This cover closes the top of a 40 mm air cylinder and guides its 16 mm rod. Datum: the top face of the cylinder body.

Below the datum:
- a retaining ring from 1.5 to 3.25 mm, in a 41 mm seat;
- a cone at the seat's end, from 9.4 to 10.2 mm;
- a glued bumper ring, 32 × 22 × 2 mm, whose lower face must stop the piston at 12 mm.

The cover carries a 38 × 1.5 mm O-ring, a pressed bush 16 × 18 × 8 mm (up to 0.25 mm over length), and a rod seal 16 × 20.5 mm, 3 mm high, with a 1 mm wiper lip on top. The rod's full diameter ends 3.75 mm above the datum when drawn in, and the wiper must stay on it. On one side, from 13.5 mm off the axis outward, a bracket overhangs the cover 4.3 mm above the datum.

Air at 1.0 MPa carries no oil; outside are chips and coolant mist. 3,000 a year.

The rod runs true only if bush, seal and outside share an axis, so the cover is turned from 6061-T6 with all three cut in one chucking. It is anodised with the bush seat plugged.

Chips come from above, so the wiper is outermost and the bush lies behind the seal, in the grease. The bush goes in through an 18.6 mm mouth onto a shoulder. Its seat is 0.3 mm deeper than its nominal length, so the longest bush still stays out of the seal groove. The mouth's 1 mm rim then holds the seal in.

Underneath, a 21.9 mm collar 1 mm high does two jobs: it centres the bumper, and it thickens the shoulder under the bush from 0.65 to 1.65 mm.

The 26 mm boss ends 3.25 mm above the body, 0.5 mm below the end of the rod's full diameter, and 1 mm below the underside of the bracket.

CAD program (build123d, mm):

```python
"""Rod cover. Its inner face lies at z = 0, 10 mm below the top face of the cylinder body, and its boss points up."""

from build123d import *

BORE = 40  # H8, honed to Ra 0.2 under its hard coat
EDGE = 0.3  # broken edges and lead-ins of holes
LEAD_IN = 0.5  # on the boss
SEAT_D = 41
SEAT_CONE = 0.8  # stops the cover, and leads the piston seal into the bore
COVER_D = SEAT_D - 0.08
ROD_COVER_T = 6.75
BOSS_D = 26
BOSS_H = 6.5
ORING_ROOT_D, ORING_GROOVE_W = 38.6, 2
ORING_AT = 2.4  # from the inner face of a cover
BUMPER_BORE = 22
COLLAR_D, COLLAR_H = BUMPER_BORE - 0.1, 1  # under the rod cover: centres its bumper, and backs the shoulder of the bush
BUSH_D, BUSH_L = 18, 8  # wrapped bush to ISO 3547, in an H7 seat
BUSH_ROOM = 0.3  # the longest bush, 0.25 over, stays clear of the seal groove
BUSH_LEAD = 0.8  # lead-in of its seat
ROD_PASS_D = 16.4
ROD_SEAL_D = 20.5
ROD_SEAL_GROOVE_W = 3.3
MOUTH_D, MOUTH_H = 18.6, 1  # the rim that keeps the seal in; the bush passes it, and the wiper fills it
ROD_D = 16  # the length that runs in the bush
ROD_COVER_H = ROD_COVER_T + BOSS_H
ROD_SEAL_AT = ROD_COVER_H - MOUTH_H - ROD_SEAL_GROOVE_W  # from the inner face of the cover
BUSH_AT = ROD_SEAL_AT - BUSH_ROOM - BUSH_L
HANGING = (Align.CENTER, Align.CENTER, Align.MAX)


def turned(profile):
    """The half section of a round piece, from its (radius, z) corners."""
    with BuildSketch(Plane.XZ) as half:
        with BuildLine():
            Polyline(*profile, close=True)
        make_face()
    return half.sketch


def ring_cut(inner_d, outer_d, z, width):
    """The half section of a groove that begins at z."""
    return turned([(inner_d / 2, z), (outer_d / 2, z), (outer_d / 2, z + width), (inner_d / 2, z + width)])


def circles(shape, diameter, z):
    """The round edges of that diameter at that height."""
    round_edges = shape.edges().filter_by(GeomType.CIRCLE)
    return [e for e in round_edges if abs(2 * e.radius - diameter) < 1e-3 and abs(e.arc_center.Z - z) < 1e-3]


def cover_profile(thickness, boss_d, height):
    """The outside of a cover, from its inner face at z = 0 to the top of its boss."""
    r, boss = COVER_D / 2, boss_d / 2
    return [(r - (SEAT_D - BORE) / 2, 0), (r, SEAT_CONE), (r, thickness - EDGE), (r - EDGE, thickness), (boss, thickness),
            (boss, height - LEAD_IN), (boss - LEAD_IN, height)]


def guide_profile():
    """The bore of the rod cover from the top of its boss: mouth, seat of the bush with its lead-in and shoulder, and rod passage."""
    mouth, seat, passage = MOUTH_D / 2, BUSH_D / 2, ROD_PASS_D / 2
    return [(mouth + EDGE, ROD_COVER_H), (mouth, ROD_COVER_H - EDGE), (mouth, ROD_SEAL_AT), (seat, ROD_SEAL_AT - BUSH_LEAD),
            (seat, BUSH_AT), (passage, BUSH_AT), (passage, -COLLAR_H)]


with BuildPart() as cover:
    revolve(turned([(0, 0), *cover_profile(ROD_COVER_T, BOSS_D, ROD_COVER_H), (0, ROD_COVER_H)]))
    Cylinder(COLLAR_D / 2, COLLAR_H, align=HANGING)
    revolve(turned([(0, ROD_COVER_H), *guide_profile(), (0, -COLLAR_H)]), mode=Mode.SUBTRACT)
    revolve(ring_cut(ROD_D, ROD_SEAL_D, ROD_SEAL_AT, ROD_SEAL_GROOVE_W), mode=Mode.SUBTRACT)
    revolve(ring_cut(ORING_ROOT_D, SEAT_D, ORING_AT - ORING_GROOVE_W / 2, ORING_GROOVE_W), mode=Mode.SUBTRACT)
    chamfer(circles(cover, ROD_PASS_D, -COLLAR_H) + circles(cover, COLLAR_D, -COLLAR_H), EDGE)

result = cover.part
```
